The lower arm of a robot is cast aluminium, bolted to its shoulder reducer by three like groups of class 12.9 cap screws. Tightened hard, their heads would sink into the aluminium and the preload would fade. Design what goes between; one piece should serve a whole group.

Datum: the shoulder axis, with angles from the group's middle. Five M10 screws lie on radius 87.5 at 0°, ±12.5° and ±25°. Two M16 screws lie on radius 65 at ±12.5°. Preload is about 45 kN per M10 and 120 kN per M16; heads are 16 and 24 mm across. The group sits in a flat-floored pocket: an arc-shaped slot on radius 74, 50 wide, the centres of its round ends at ±23°. The screws leave room for about 4 mm of thickness. The joint reverses with every move and must not settle. 1,200 a year.

Straight on aluminium, an M16 head would press with 120,000 N on 212 mm², or 570 MPa, far beyond what the casting bears. One plate under all seven heads has about 3,700 mm² of face, and the group's 465 kN then averages 125 MPa. Pressure is higher close to the M16 heads. Through 3 mm, a head's load spreads at 45° to a ring 30 mm across, or 466 mm², and 120 kN presses there with about 260 MPa. The casting, A356-T6, yields at about 200 MPa, so at that preload the joint would settle; even a 4 mm plate, the thickest that the screws leave room for, would leave about 213 MPa. So no plate within the brief keeps the joint from settling at 120 kN per M16, and the lead engineer has to choose before arms are built. I propose to cut the M16 preload to 80 kN, which gives about 170 MPa under this plate. With friction of only 0.1, the three groups then still hold about 9,000 N m, against the joint's peak of 3,460 N m. The other way, a thicker plate in a deeper pocket, would thin the casting under the heads. The preload should be checked on the first arms.

The plate has to stay hard under the heads, so it is 3 mm wear steel of 450 HB, laser cut. It needs no bend and no later hardening.

Its outline follows the pocket with 1 mm of gap all round: 48 mm wide on the same arc. That still leaves at least 2 mm of plate beyond every head. The holes are 11 and 17.5 mm, normal clearance. The surface is phosphated and oiled, not painted, because a paint film in the grip would creep and cost preload.

The part in build123d (millimetres):

```python
"""J2 washer plate."""

import math
from typing import NamedTuple
from build123d import *

Z = Vector(0, 0, 1)
CLEAR = {3: 3.4, 4: 4.5, 5: 5.5, 6: 6.6, 8: 9, 10: 11, 12: 13.5, 16: 17.5}


def polar(r, angle):
    return r * math.cos(math.radians(angle)), r * math.sin(math.radians(angle))


def spaced(count, start=0):
    return [start + 360 * k / count for k in range(count)]


def kidney(r, width, half):
    """A slot along an arc that straddles the first axis."""
    with BuildSketch(mode=Mode.PRIVATE) as sketch:
        with BuildLine():
            for s in (-1, 1):
                CenterArc((0, 0), r + s * width / 2, -half, 2 * half)
                CenterArc(polar(r, s * half), width / 2, s * half, s * 180)
        make_face()
    return sketch.face()


class Cycloid(NamedTuple):
    """A two-stage cycloidal reducer: the case's seat on z = 0, its pilot below, the carrier's face above."""
    name: str
    ratio: float
    body: float
    depth: float
    flange: tuple  # diameter, thickness
    case_screws: tuple  # circle, thread, angles
    nose: float
    face: float
    carrier: float
    out_screws: tuple  # thread, radius and angles of each row in one of the carrier's three like groups
    hollow: float
    grams: int


J2_GEAR = Cycloid("cycloidal reducer, size 160E, 101 to 1, 1570 N m, tilting 3920 N m, with main bearings, oil seal and input gear", 101, 240, 72, (280, 20),
                  (260, 12, spaced(12, 15)), 21, 32, 204, ((10, 87.5, (-25, -12.5, 0, 12.5, 25)), (16, 65, (-12.5, 12.5))), 42, 26400)
J3_GEAR = Cycloid("cycloidal reducer, size 80E, 121 to 1, 784 N m, tilting 2150 N m, with main bearings, oil seal and input gear", 121, 190, 52, (222, 20),
                  (206, 8, spaced(16, 11.25)), 21, 32, 160, ((8, 69, (-22.5, -7.5, 7.5, 22.5)), (10, 50, (-11, 11))), 42, 13100)
SCREW_POCKETS = ((74, 50, 23), (59, 40, 20))
WASHER_PLATE = 3


class Blank(NamedTuple):
    """A flat blank on z = 0. Its bends lie across x, each given by where it starts and its angle; the inner radius is one thickness."""
    t: float
    edge: Face
    holes: list = []  # x, y, diameter
    windows: list = []  # x, y, length, width, corner
    bends: list = []
    drilled: list = []  # x, y, diameter, thread pitch or 0

    def allowance(self, angle):
        return math.radians(abs(angle)) * self.t * 1.38

    def hinge(self, x, angle):
        return Axis((x, 0, 2 * self.t if angle > 0 else -self.t), (0, -math.copysign(1, angle), 0))

    def place(self, x):
        """Where the flat at x lies once it is bent."""
        place = Location()
        for start, angle in [b for b in self.bends if b[0] < x]:
            pivot = self.hinge(start, angle).position
            place = place * Pos(pivot) * Rot(0, -angle, 0) * Pos(-pivot) * Pos(-self.allowance(angle), 0, 0)
        return place

    def under(self, x, y):
        """A place on the underside, z pointing away from the sheet."""
        return self.place(x) * Pos(x, y, 0) * Rot(180, 0, 0)

    def over(self, x, y):
        return self.place(x) * Pos(x, y, self.t)


def flat_of(blank, drilled=True):
    with BuildSketch(mode=Mode.PRIVATE) as flat:
        add(blank.edge)
        for x, y, d, *_ in blank.holes + blank.drilled * drilled:
            with Locations((x, y)):
                Circle(d / 2, mode=Mode.SUBTRACT)
        for x, y, length, width, corner in blank.windows:
            with Locations((x, y)):
                if 2 * corner < min(length, width):
                    RectangleRounded(length, width, corner, mode=Mode.SUBTRACT)
                else:
                    SlotOverall(length, width, mode=Mode.SUBTRACT)
    return flat.face()


WASHER_PLATES = [Blank(WASHER_PLATE, kidney(r, width - 2, half), [(*polar(row, a), CLEAR[size]) for size, row, angles in gear.out_screws for a in angles])
                 for gear, (r, width, half) in zip((J2_GEAR, J3_GEAR), SCREW_POCKETS)]
blank = WASHER_PLATES[0]

flat = flat_of(blank)
ends = [-2000, *(x for start, angle in blank.bends for x in (start, start + blank.allowance(angle))), 2000]
legs = [flat & Pos((a + b) / 2, 0) * Face.make_rect(b - a, 2000) for a, b in zip(ends[::2], ends[1::2])]
with BuildPart() as piece:
    for leg, x in zip(legs, ends[1::2]):
        place = blank.place(x)
        extrude(place * leg, blank.t, dir=Plane(place).z_dir)
    for start, angle in blank.bends:
        across = (flat & Edge.make_line((start, -1000), (start, 1000))).edges()[0]
        with Locations(blank.place(start)):
            add(Solid.revolve(Face.extrude(across, Z * blank.t), abs(angle), blank.hinge(start, angle)))

result = piece.part
```
